An unmanned aircraft's removable plastic hatch is held about midway along each side by one M4 screw, and we need the piece that receives it. The hatch is 2.2 mm thick with a 0.6 mm squeezed pad under it. The screw sits 18 mm behind the flat rear face of a plywood frame. There the hatch's skin faces outward and 45° up, and leans about 8° toward the nose. Measured square from the skin, the frame offers a flat strip about 28 mm deep. Suction in flight pulls at the screw with about 35 N. The screw is nylon, and a parachute's charge must shear it to throw the hatch off. The hatch comes off at every service, outdoors, and nobody can reach behind it with a spanner. We need 130 a year.

The screw stands off a flat frame, so a simple angle does the job: a foot bonded and screwed to the plywood and a tab that lies under the hatch. I cut it from 4 mm stainless sheet, which won't rust in the open, and bend it once. The bend is about 8° off square, so that the tab lies flat against the pad.

The foot is 21 mm long and the angle 16 mm wide, inside the frame's strip. A 5.4 mm hole takes a self-clinching M4 nut, so no spanner is needed. Its middle lies 8 mm from the tab's end and from both sides. A second such nut sits 8 mm from the foot's end. An M4 × 20 steel screw comes into it through the frame from the front, with a 12 mm washer on the plywood, because the bond alone would peel off the face veneer when the hatch is thrown. This nut's hole is only 3 mm from the bend, so it is drilled after bending. I ask the frame's designer for a 4.5 mm hole to match, 16 mm in from the hatch's outer face.

At 35 N and about 19 mm from the bend, the stress is 35 × 19 / 42.7 = 16 MPa, well under the sheet's yield of about 215 MPa. The inside radius equals the sheet's thickness. The parachute sets that thickness: a hatch thrown straight up pulls and shears the screw alike, and nylon of about 70 MPa then breaks at some 8.8 × 70 / 2 = 310 N each way. A 2 mm tab yields at 215 × 10.7 / 19 = 121 N, so it would bend before the screw shears. At 4 mm it yields at about 480 N of pull. With the shear across its width added, it carries 310 × 19 / 42.7 + 310 × 19 / 171 = 172 MPa when the screw breaks, so by this sum it stays straight. Hatch, pad, sheet and nut take 8.8 mm together, so I ask the screw's designer for a nylon screw 10 mm long, 2 mm longer than a 2 mm sheet would need. Whether the nylon screw then shears first is to be tested.

The part in CadQuery (millimetres):

```python
"""Hatch side bracket."""

import math
import cadquery as cq

BRACKET_T, BRACKET_W, BRACKET_R, BRACKET_LIP, CLINCH_HOLE = 4, 16, 4, 8, 5.4  # sheet thick enough to stay straight until the nylon screw breaks


def sin(degrees):
    return math.sin(math.radians(degrees))


def cos(degrees):
    return math.cos(math.radians(degrees))


def tan(degrees):
    return math.tan(math.radians(degrees))


lean, reach = -7.5, 18.5  # the lean of the tab, and how far up it the screw sits
foot, up, inward = 21, cq.Vector(-sin(lean), cos(lean)), cq.Vector(-cos(lean), -sin(lean))
tip, heel = up * (reach + BRACKET_LIP), cq.Vector(-BRACKET_T * tan(45 + lean / 2), BRACKET_T)

piece = (
    cq.Workplane("XZ")
    .polyline([(-foot, 0), (0, 0), tip, tip + inward * BRACKET_T, heel, (-foot, BRACKET_T)])
    .close()
    .extrude(BRACKET_W / 2, both=True)
)
piece = piece.edges("|Y").edges(cq.selectors.NearestToPointSelector((heel.x, 0, heel.y))).fillet(BRACKET_R)
piece = piece.edges("|Y").edges(cq.selectors.NearestToPointSelector((0, 0, 0))).fillet(BRACKET_R + BRACKET_T)

# holes for the clinch nuts: one on the tab and one on the foot
tab = cq.Plane(origin=(up.x * reach, 0, up.y * reach), xDir=(0, 1, 0), normal=(inward.x, 0, inward.y))
tab_hole = cq.Workplane(tab).circle(CLINCH_HOLE / 2).extrude(BRACKET_T)
foot_hole = cq.Workplane("XY", origin=(BRACKET_LIP - foot, 0, 0)).circle(CLINCH_HOLE / 2).extrude(BRACKET_T)

result = piece.cut(tab_hole).cut(foot_hole)
```
